Behind a cargo bay is a wall that slopes at 45 degrees, with three service openings side by side. Each is 258 mm high. The middle one is 1,080 wide and the outer two are 510, centred 935 mm either side of it. They give access to a motor, valves and battery terminals, and one lid should close them all.

The lid seals on a frame of closed-cell foam, 19 x 5 mm, to be squeezed by about 30%. The flat part of the wall offers 371 mm up the slope and 2,690 mm across. Containers pass above, so nothing may stand more than 15 mm off the wall. One technician removes it, outdoors, a few times a year. There is no load but rain and wind. Quantity: 80 a year.

One flat plate, 2,620 x 354 mm, covers all three openings and leaves a margin to the ends of the flat wall. In 1.5 mm DC01 it weighs 2.62 x 0.354 x 0.0015 x 7,850 = 10.9 kg, which one person can lift off.

Thin sheet bows between screws and would let the foam go slack. So there are 13 screws along each long edge, 212 mm apart, in 6.6 mm holes. The two rows lie 318 mm apart, outside the foam, so water at a screw is still outside the seal.

Each short end has one more screw, halfway between the corner screws and in line with them at 1,272 mm from the middle, also outside the foam. Without it the sheet would span 318 mm there and, under the same push from the foam, bow (318 / 212)^4 = 5 times as much as along the edges, so the foam could go slack and let rain in. With it the span is 159 mm, shorter than along the edges. The wall's designer is asked for a raised M6 nut to match each of the two, in a 9 mm hole.

Raised nut heads on the wall hold the plate 3.5 mm off, which squeezes 5 mm foam by 30% however hard the screws are turned. With button-head screws the whole stands about 8 mm high. The plate is laser-cut with 10 mm corners and painted; it needs no folds.

The model, in OpenSCAD:

```openscad
// Slope cover. Comes off for the roller motor, the valve block and the battery's terminals.

$fn = 96;

SIDES = [1, -1];
CLEAR_6 = 6.6;  // ISO 273 clearance hole
SLOPE_COVER_W = 2620;
SLOPE_COVER_L = 354;
SLOPE_COVER_T = 1.5;
SLOPE_SCREWS = concat(
    [for (k = [-6:6], s = SIDES) [212 * k, s * 159]],
    [for (s = SIDES) [s * 1272, 0]]
);  // close enough to squeeze the gasket evenly; the last two are halfway along the short ends


// Rectangle with round corners.
module rounded(w, h, radius) {
    offset(r = radius)
        square([w - 2 * radius, h - 2 * radius], center = true);
}


linear_extrude(height = SLOPE_COVER_T)
    difference() {
        rounded(SLOPE_COVER_W, SLOPE_COVER_L, 10);
        for (p = SLOPE_SCREWS)
            translate(p)
                circle(d = CLEAR_6);
    }
```
